Clamp the outer ring of a servo motor's front ball bearing against 640 N of outward thrust, and close the opening round the shaft as far as a part without contact can. Depths count from the motor's mounting face into the motor: the ring, 90 mm across in an 89.97 mm seat, has its face at 2 mm and may be 0.12 mm under width; in front of it lies a recess 106 mm across with its floor at 0.15 mm, four M3 threads on a 96 mm circle, and a rim that ends 3.2 mm in front of the mounting face, which nothing may pass. The turning shaft is 40 mm thick there, with a circlip 50 mm across between 0.25 and 2 mm, and the bearing's seal lies inside 82 mm; 20,000 a year.

The part is a shallow cap, die-cast in A380. Rim, spigot and lip are turned in one chucking, so the lip runs true to the bearing's seat.

The spigot is 89.93 mm across, enters the seat with 0.04 mm of play and presses on the outer ring only. Its inside, 82 mm wide, clears the seal. The rim stands 0.15 mm off the recess floor, and 0.03 mm with the narrowest bearing, so the screws always clamp the ring and never just the flange.

Four M3 screws at 0.5 N m give about 0.8 kN each, 3.3 kN together, five times the thrust. They sit 3 mm outside the spigot, which keeps the bending of the 3 mm rim small. Their heads are countersunk because the rim ends only 0.2 mm below the limit.

A 54 mm pocket clears the circlip. The lip's 41 mm bore leaves 0.5 mm round the shaft.

CAD program (CadQuery, mm):

```python
"""Bearing retainer. Its spigot finds the bearing's seat and bears on the outer ring; the lip closes round the shaft."""

import cadquery as cq

FRONT_BEARING_AT = 2
STOCK = 0.5  # on faces that are machined
ROOT_R = 0.8  # in inside corners
LEAD_IN = 0.5
SLIP = 0.04  # play of a small spigot in its register
THREADS = {2.5: (0.45, 2.05, 2.9), 3: (0.5, 2.5, 3.4), 4: (0.7, 3.3, 4.5), 5: (0.8, 4.2, 5.5),
           8: (1.25, 6.8, 9), 10: (1.5, 8.5, 11), 12: (1.75, 10.2, 13.5)}
FRONT_BEARING = (40, 90, 23, 1.5)  # 6308
FRONT_SEAT_GRIP = 0.03  # seat N7: the outer ring drops into the warmed flange
RETAINER_D = 105
RETAINER_T = 3
RETAINER_AT = 0  # the underside of its rim
RETAINER_ROOM = 82  # clears the bearing's seal
RETAINER_POCKET = (54, 1)  # clears the circlip: diameter, floor above the rim's underside
RETAINER_PCD = 96
RETAINER_SCREW = (3, 10, 6.72)  # ISO 10642: thread, length, head
RETAINER_SINK = 6.9
LIP_D = 41  # runs 0.5 clear of the shaft


def outline(corners):
    """A face through corners (x, y) or (x, y, radius)."""
    points = [c[:2] for c in corners]
    face = cq.Sketch().polygon([*points, points[0]])
    for x, y, radius in (c for c in corners if len(c) == 3):
        face = face.vertices(cq.selectors.NearestToPointSelector((x, y, 0))).fillet(radius).reset()
    return face


def revolved(corners):
    """What is revolved about z, through corners (diameter, z) or (diameter, z, radius)."""
    half_section = outline([(c[0] / 2, *c[1:]) for c in corners])
    return cq.Workplane("XZ").placeSketch(half_section).revolve(360, (0, 0, 0), (0, 1, 0))


def beyond(profile, z):
    """The ring between a faced outline and the plane at z."""
    return revolved([(profile[0][0], z), *profile, (profile[-1][0], z)])


FRONT_SEAT = FRONT_BEARING[1] - FRONT_SEAT_GRIP
RETAINER_REACH = FRONT_BEARING_AT - RETAINER_AT
RETAINER_FOOT = [(RETAINER_ROOM - 2, -RETAINER_REACH), (FRONT_SEAT - SLIP - 2 * LEAD_IN, -RETAINER_REACH),
                 (FRONT_SEAT - SLIP, LEAD_IN - RETAINER_REACH), (FRONT_SEAT - SLIP, 0), (RETAINER_D + 1, 0)]


def retainer_casting():
    """As it leaves the die, which parts at the stock under its rim; z points out of the motor."""
    face, foot, lip = -STOCK, -RETAINER_REACH - STOCK, LIP_D - 2 * STOCK
    pocket, floor = RETAINER_POCKET
    return revolved([(lip - 0.6, floor), (pocket, floor, ROOT_R), (pocket + 1, face),
                     (RETAINER_ROOM - 1, face, 1), (RETAINER_ROOM, foot), (FRONT_SEAT + 2 * STOCK, foot),
                     (FRONT_SEAT + 3 * STOCK, face, ROOT_R), (RETAINER_D, face),
                     (RETAINER_D - 0.4, RETAINER_T), (lip, RETAINER_T)])


retainer = (
    retainer_casting()
    .cut(beyond(RETAINER_FOOT, -RETAINER_REACH - 1))
    .copyWorkplane(cq.Workplane("XY", origin=(0, 0, RETAINER_T)))
    .pushPoints([(0, 0)])
    .hole(LIP_D)
    .polarArray(RETAINER_PCD / 2, 0, 360, 4)
    .cskHole(THREADS[RETAINER_SCREW[0]][2], RETAINER_SINK, 90)
)

result = retainer
```
